Water must stay out of the battery bay on the underside of a robotic mower, which is hosed clean (IPX5). Design the seal between the tub and the bay's hatch.

Sizes from the centre of the bay:
- Bay mouth: 124 × 84 mm, corners R4, in a flat face.
- The hatch covers 166 × 90 mm. Its upstanding spigot, 123.4 × 83.4 mm, enters the mouth.
- Four Ø8 spacers on the hatch, at x ±70 and y +37 and −31, hold it 2 mm from the tub's face.
- The hatch is opened for service and closed again, so the seal should stay in place on it.

We need 30,000 a year.

The spacers fix the gap at 2 mm, whatever the screws' torque, so the thickness sets the squeeze. Closed-cell foam 3 mm thick is compressed by a third, which takes up some waviness in two moulded faces without bowing the hatch much.

The window is 123.6 × 83.6 mm: 0.1 mm per side over the spigot, which centres the gasket but does not grip it. With the mower on its back the hatch goes on face down, and loose foam drops off; when the hatch is opened, it can stay behind on the tub. The foam therefore has a self-adhesive backing on the hatch side, over its full width of 3.2 mm and of a grade that sticks to the hatch's polypropylene. The side towards the tub is bare, so the seal comes away with the hatch. The outside is 130 × 90 mm. Lengthwise it ends 1 mm short of the spacers, whose inner edges lie at 66 mm; the other way it ends flush with the hatch. The foam is 3.2 mm wide all round, and 3 mm of that bears on the tub.

A plain frame of one thickness is cut from sheet on a steel-rule die, with the backing already on; its liner is peeled off just before the frame goes over the spigot. Whether it holds against a jet needs a test.

The part in build123d (millimetres):

```python
"""Battery gasket. The centre of the bay is at (0, -76); the face at z = 0 is self-adhesive and lies on the hatch."""

import math
from build123d import *

DRAFT = 1


def widened(sides, by, radius):
    """An oblong (x0, x1, y0, y1) with round corners, this much larger all round."""
    return (*(side + by * (1 if k % 2 else -1) for k, side in enumerate(sides)), radius + by)


BAY = (-62, 62, -118, -34)
GASKET_T = 2
BATTERY_GASKET_T = 3
BATTERY_GASKET = [widened(BAY, by, 4) for by in (3, -0.2)]


def outline(*corners):
    """A polygon through (x, y) or (x, y, corner radius)."""
    with BuildSketch() as sketch:
        Polygon(*[c[:2] for c in corners], align=None)
        for corner in corners:
            if len(corner) > 2 and corner[2]:
                fillet(sketch.vertices().sort_by_distance((*corner[:2], 0))[0], corner[2])
    face = sketch.face()
    return face if face.normal_at().Z > 0 else -face


def oblong(x0, x1, y0, y1, radius=0):
    return outline((x0, y0, radius), (x1, y0, radius), (x1, y1, radius), (x0, y1, radius))


def prism(sketch, start, end, draft=DRAFT, on=Plane.XY):
    """The sketch drawn from start to end along the plane's normal, narrowing by the draft."""
    solids, way = [], on.z_dir * math.copysign(1, end - start)
    for face in sketch.faces():
        solid = Solid.extrude(on.offset(start) * face, way * abs(end - start))
        if draft:
            sides = [f for f in solid.faces() if abs(f.normal_at().dot(way)) < 0.5]
            solid = solid.draft(sides, Plane(on.offset(start).origin, z_dir=way), draft)
        solids.append(solid)
    return solids


def pad(sketch, start, end, draft=DRAFT, on=Plane.XY):
    add(prism(sketch, start, end, draft, on))


def gasket(outside, window, thickness=GASKET_T):
    with BuildPart() as sheet:
        pad(oblong(*outside) - oblong(*window), 0, thickness, 0)
    return sheet.part


result = gasket(*BATTERY_GASKET, BATTERY_GASKET_T)
```
